Three lithium-ion cells in parallel form the end group of a battery bank, and this conductor joins their terminals and offers a place to solder a 12 AWG wire. From the bank's axis, x across and y up, the cells are centred at (37.1, −13.5), (26.2, 7.7) and (11.9, −11.2); the wire arrives at (9, 20), and a conductor at another potential has its 10 mm wide tab at (−6, 9). The pack gives up to 28 A, shared equally by the cells, and the next bank's cells begin 11 mm away; the yearly need is 6,000. The cells are sleeved, and an insulating ring covers the can's rim round each positive terminal.

All 28 A leave through the branch to the wire, so that branch sets the section. A strip 10 mm wide and 0.3 mm thick has 3 mm². Over the 21 mm to the solder tab copper has about 0.12 mΩ and loses 0.1 W at 28 A. Nickel would lose four times as much.

The strip runs from cell to cell in a V, and the branch leaves from the middle cell, the one nearest the wire. Between cells it carries only a single cell's 9.3 A.

All ends are round, with a 5 mm radius, so there are no sharp corners near the cells. On positive terminals the strip crosses the can's rim, which is the negative pole; only the insulating ring keeps the two apart, so every ring must be in place before the strip is laid on. The tab stays 8.6 mm from its neighbour at the other potential. At 0.3 mm the strip is thin enough to weld to the terminals and takes little of the gap between banks. It is flat, so one blanking stroke from coil makes it.

The model, in CadQuery:

```python
"""End strip."""

import cadquery as cq
from math import atan2, cos, degrees, radians, sin


def polar(r, angle):
    return cq.Vector(r * cos(radians(angle)), r * sin(radians(angle)), 0)


CELL_RING = 39.5
CELL_STEP = 35
SIDE_CELLS = [polar(CELL_RING, 270 + 2 * CELL_STEP), cq.Vector(26.2, 7.7, 0), cq.Vector(11.9, -11.2, 0)]
STRIP_THICK = 0.3
STRIP_WIDTH = 10
END_TAB = cq.Vector(9, 20, 0)


def cell_strip(*branches):
    """A strip that runs from cell to cell, and on to a solder tab over the cells."""
    strip = cq.Workplane("XY")
    for a, b in (pair for points in branches for pair in zip(points, points[1:])):
        middle = (a + b) * 0.5
        run = b - a
        strip = strip.union(
            cq.Workplane("XY")
            .center(middle.x, middle.y)
            .slot2D(run.Length + STRIP_WIDTH, STRIP_WIDTH, degrees(atan2(run.y, run.x)))
            .extrude(STRIP_THICK)
        )
    return strip


result = cell_strip(SIDE_CELLS, [SIDE_CELLS[1], END_TAB])
```
